An alternating-current magnet lets go for an instant each time its current passes zero, and chatters. This part delays the flux in a portion of each outer pole, so that some pull always remains.

- The portion to be enclosed is 24 × 4.5 mm, at the pole's outer edge.
- A slot beside it is 1.6 mm wide and 2.5 mm deep from the pole's face.
- The armature strikes that face at every closing and must not touch this part.
- Outside the pole, 2.3 mm is free before the housing's wall.
- 50 Hz, in a warm coil space. The current induced here must meet little resistance.
- Two per magnet, ten magnets per panel: 2,400 a year.

The induced current flows round the enclosed portion of the pole, so the part is a closed loop of low resistance. I cut it in one piece from copper strip. A bent wire would need a joint, and a poor joint would weaken the effect or crack under the blows.

The opening is 24.1 × 4.6 mm, an easy fit over the pole. The band is 1.5 mm wide and 1.5 mm thick all round. That nearly fills the slot's width, and leaves about 0.7 mm to the housing's wall on the outside.

Lying on the slot's floor, the ring is 1 mm below the pole's face, so the armature lands on steel alone. The easy fit doesn't hold it there, and the blows would shake it up into the armature's way. So it is glued to the core, with an adhesive that stands the coil's heat.

Laser cutting suits 2,400 a year without a press tool. Tumbling takes off the burrs, which could otherwise catch in the slot.

The model, in CadQuery:

```python
"""Shading ring."""

import cadquery as cq

CORE_STACK = 24
SHADED = 4.5
RING_T = 1.5

result = (
    cq.Workplane("XY")
    .box(
        CORE_STACK + 0.1 + 2 * RING_T,
        SHADED + 0.1 + 2 * RING_T,
        RING_T,
        centered=(True, True, False),
    )
    .edges("|Z")
    .fillet(1)
    .rect(CORE_STACK + 0.1, SHADED + 0.1)
    .cutThruAll()
)
```
